An underwater vehicle has a welded frame of aluminium box tubes. Six of its right-angled corners need stiffening, and one part should serve them all.

- The tubes that meet are 50 or 75 mm wide, with walls of 6 to 10 mm. A weld already runs round each inner corner.
- The worst corner carries a bow bracket. When the crane jerks the vehicle at 3 g, 1.2 kN acts 270 mm ahead of the upright tube's face.
- Salt water to 3,000 m, with no pockets that hold air.
- 120 are needed a year.

The corner must pass 1.2 kN × 270 mm = 0.32 kN m without leaning on the tube-to-tube weld alone. A flat triangle does that, laser-cut from 6.35 mm 6061-T6 plate so that it welds to the tubes with the same filler.

The legs are 110 mm. The inner corner is cut off by 12 mm to clear the existing weld bead, which leaves 98 mm of weld on each leg. If the whole moment acts at the middle of that weld, 61 mm from the corner, the force is 5.3 kN. Over 98 × 6.35 mm that is about 9 MPa, so knocks have plenty in hand.

The two outer tips end in 12 mm flats, because a sharp point would melt away under the torch. The part is symmetrical about its diagonal and has no holes, so it can't be fitted the wrong way round.

The part in build123d (millimetres):

```python
"""Gusset."""

import math
from build123d import *

UP = (0, 0, 1)
DOWN = (0, 0, -1)
ON_BASE = (Align.CENTER, Align.CENTER, Align.MIN)
PLATE = 12.7
THIN_PLATE = 6.35
GUSSET = 110
LEAD_IN = 0.5


def hole(at, way, d, depth):
    with Locations(Plane(at, z_dir=way)):
        Cylinder(d / 2, depth, align=ON_BASE, mode=Mode.SUBTRACT)


def lead_in(at, way, d):
    with Locations(Plane(at, z_dir=way)):
        Cone(d / 2 + LEAD_IN, d / 2, LEAD_IN, align=ON_BASE, mode=Mode.SUBTRACT)


def pin_hole(at, way, d, depth):
    hole(at, way, d, depth)
    lead_in(at, way, d)


def outline(*corners):
    """A closed outline. A corner is (u, v), (u, v, radius) if rounded, or (u, v, radius, "hub") where it wraps a circle, anticlockwise."""
    def tangent(a, b):
        ra, rb = (c[2] if len(c) == 4 else 0 for c in (a, b))
        run = Vector(*b[:2]) - Vector(*a[:2])
        normal = run.normalized().rotate(Axis.Z, -math.degrees(math.acos((ra - rb) / run.length)))
        return Vector(*a[:2]) + normal * ra, Vector(*b[:2]) + normal * rb

    sides = [tangent(a, b) for a, b in zip(corners, corners[1:] + corners[:1])]
    with BuildSketch() as shape:
        with BuildLine():
            for k, (start, end) in enumerate(sides):
                if len(corners[k]) == 4:
                    TangentArc(sides[k - 1][1], start, tangent=sides[k - 1][1] - sides[k - 1][0])
                Line(start, end)
        make_face()
        for corner in corners:
            if len(corner) == 3:
                fillet(shape.vertices().sort_by_distance((*corner[:2], 0))[0], corner[2])
    return shape.sketch


def upward(sketch, z0, z1, mode=Mode.ADD):
    extrude(Plane.XY.offset(z0) * sketch, z1 - z0, dir=UP, mode=mode)


def plate(sketch, holes=(), thickness=PLATE, pins=()):
    with BuildPart() as part:
        upward(sketch, 0, thickness)
        for d in sorted({size for _, _, size in holes}):
            with Locations(*[(x, y) for x, y, size in holes if size == d]):
                Cylinder(d / 2, thickness, align=ON_BASE, mode=Mode.SUBTRACT)
        for x, y, d in pins:
            pin_hole((x, y, thickness), DOWN, d, thickness)
    return part.part


leg = GUSSET

result = plate(outline((12, 0), (leg, 0), (leg, 12), (12, leg), (0, leg), (0, 12)), thickness=THIN_PLATE)
```
